This piece closes the rear end of a robot's sliding arm and also ends its forward stroke by striking a buffer. The arm is a steel tube 203.2 mm square with a 6.35 mm wall. Rail seats 17 mm high are welded under it, and end 6 mm short of its rear end. All positions are from the tube's axis. The buffer's axis lies 180.6 mm below, and its flat nose is 68 mm across; at a full-speed stop it pushes rearward with 50 kN. A cable tray passes 109 mm to the right, and cables lie 284 mm below. Fitters need an 80 mm opening into the tube, covered by a 150 mm square sheet on four M5 screws at (±62, ±62) mm. Production is 100 a year.

One plate can do both jobs if it hangs down past the tube as a tongue. The tongue ends 215 mm below the axis, just covering the buffer's nose. It tapers from full width to 100 mm, since bending falls off toward the tip.

The weak section is at the tube's lower face. There 50 kN acts at 180.6 - 101.6 = 79 mm on a width of 199 mm. Plate of 25.4 mm sees 184 MPa, about half the yield of S355; mild steel would leave little margin.

The plate is 2 mm smaller than the tube at the top and on both sides, which leaves a ledge for a 2 mm fillet weld and 9 mm to the tray. The stop pulls the plate off the tube, hardest at the lower face: 50 x (180.6 + 101.6) / 203.2 = 69 kN. There a 5 mm fillet is needed along the flat 171 mm of that face; its 3.5 mm throat sees 116 MPa, about half of what such a weld in S355 may carry. It must be laid before the rail seats are welded on, as no torch reaches into the 6 mm gap that they leave. The plate is plasma cut, with 14 mm corner radii and the outline's edges dressed by 0.5 mm. Left sharp, the opening's edges would cut the hands that reach through it: they are dressed by 0.5 mm on both faces too, before the plate is welded on. The cover's M5 threads are blind, 11 mm deep, around the 80 mm opening.

The part in CadQuery (millimetres):

```python
"""Arm cap. Its tongue strikes the buffer."""

import cadquery as cq

PITCH = 0.8  # M5
BURNT_EASE = 0.5
ARM_SIDE = 203.2
ARM_R = 16
ARM_SEAT_H = 17
ARM_CAP_T, HAND_HOLE, STRIKER_W, STRIKER_LOW = 25.4, 80, 100, -215
ARM_COVER_BOLTS = 2 * 62

half = ARM_SIDE / 2 - 2
side = [(STRIKER_W / 2, STRIKER_LOW), (half, -half - ARM_SEAT_H), (half, half)]
back = cq.Workplane("ZX", origin=(0, ARM_CAP_T, 0))

cap = (
    cq.Workplane("XZ")
    .polyline(side + [(-x, z) for x, z in side[::-1]])
    .close()
    .extrude(-ARM_CAP_T)
    .edges("|Y")
    .fillet(ARM_R - 2)
    .copyWorkplane(back)
    .hole(HAND_HOLE)  # hands reach through it
    .faces("<Y or >Y")
    .edges()
    .chamfer(BURNT_EASE)
)

# Blind threads; the core hole goes three pitches further.
cap = (
    cap.copyWorkplane(back)
    .rarray(ARM_COVER_BOLTS, ARM_COVER_BOLTS, 2, 2)
    .hole(5, 11)
    .copyWorkplane(back)
    .rarray(ARM_COVER_BOLTS, ARM_COVER_BOLTS, 2, 2)
    .hole(5 - PITCH, 11 + 3 * PITCH)
)

result = cap
```
